Design the upright on the hinge side of a small cupboard door, 490 mm high and 19 mm thick, weighing about 2 kg. The same part must serve left- and right-hand doors. At top and bottom it meets 57 mm rails, whose centred tenons are 6.8 mm thick and 11.5 mm long; between them it holds the loose edge of a panel, 6.6 mm thick, which reaches 9.5 mm in and needs 2.5 mm more to swell. Two bought cup hinges sit in its back, 100 mm from each end. Their cups are 35 mm in diameter and 12 mm deep, with the rim 4 mm from the outer edge, and two screws each, 3.5 x 16 mm through a 2 mm flange, 9.5 mm inward of the cup's centre and 22.5 mm above and below it. It hangs in a heated home, and 80 are needed a year.

The width adds up from the outer edge: 4 mm of rim, 35 mm of cup, 6 mm of solid wood and a 12 mm groove make 57 mm. The 6 mm matters, because cup bore and groove overlap in depth and would otherwise break into each other.

One groove, 7 mm wide, runs the full length of the inner edge. It takes both the rails' tenons, glued, and the panel, left loose, so a single pass does both jobs. Its 12 mm depth gives the panel its 2.5 mm to swell.

The stile is oak, sawn, grooved and then bored from the back. The cup bores are 12.5 mm deep, leaving 6.5 mm of face in front. Screw pilots are 2.5 mm wide and 14 mm deep. Everything is symmetrical about mid-height, so the part turned upside down fits the other hand.

The part in CadQuery (millimetres):

```python
"""Hinge stile of a cupboard door, drawn about its middle: outer edge toward -X, back toward +Y, height along Z.

HEAD_RAIL and CUPBOARD_RAIL belong to the frame round the door, and are heights above the floor.
"""

import cadquery as cq

T = 19
EASE = 1.5
HINGE_SCREW_L = 16
HINGE_PILOT = 2.5
HEIGHT = 1676
HEAD_RAIL = (1619, HEIGHT)
CUPBOARD_RAIL = (1105, 1153)
OVERLAY, DOOR_FRAME, GROOVE_W, GROOVE_D = 12, 57, 7, 12
HUTCH_DOOR_H = HEAD_RAIL[0] - CUPBOARD_RAIL[1] + 2 * OVERLAY
HINGE_SET = 100
CUP_D = 35
CUP_BORE = 12.5
CUP_RIM = 4
HINGE_T = 2
CUP_SCREW_X = 9.5
CUP_SCREW_Z = 22.5
SIGNS = (-1, 1)


def about(size, middle=0):
    return middle - size / 2, middle + size / 2


def hinge_heights(door_h, middle=0):
    return about(door_h - 2 * HINGE_SET, middle)


CUP_IN_STILE = CUP_RIM + (CUP_D - DOOR_FRAME) / 2
GROOVE_FLOOR = DOOR_FRAME / 2 - GROOVE_D


def door_stile(height):
    groove = cq.Workplane(origin=(GROOVE_FLOOR, 0, 0)).box(
        DOOR_FRAME - GROOVE_FLOOR, GROOVE_W, height, centered=(False, True, True)
    )
    return cq.Workplane().box(DOOR_FRAME, T, height).edges("|Z").fillet(EASE).cut(groove)


height = HUTCH_DOOR_H

# The hinge face looks along +Y; its local axes are (z, x)
hinge_face = cq.Workplane("ZX", origin=(0, T / 2, 0))
cups = [(z, CUP_IN_STILE) for z in hinge_heights(height)]
screws = [(z + s * CUP_SCREW_Z, CUP_IN_STILE + CUP_SCREW_X) for z in hinge_heights(height) for s in SIGNS]

result = (
    door_stile(height)
    .copyWorkplane(hinge_face)
    .pushPoints(cups)
    .hole(CUP_D, CUP_BORE)
    .copyWorkplane(hinge_face)
    .pushPoints(screws)
    .hole(HINGE_PILOT, HINGE_SCREW_L - HINGE_T)
)
```
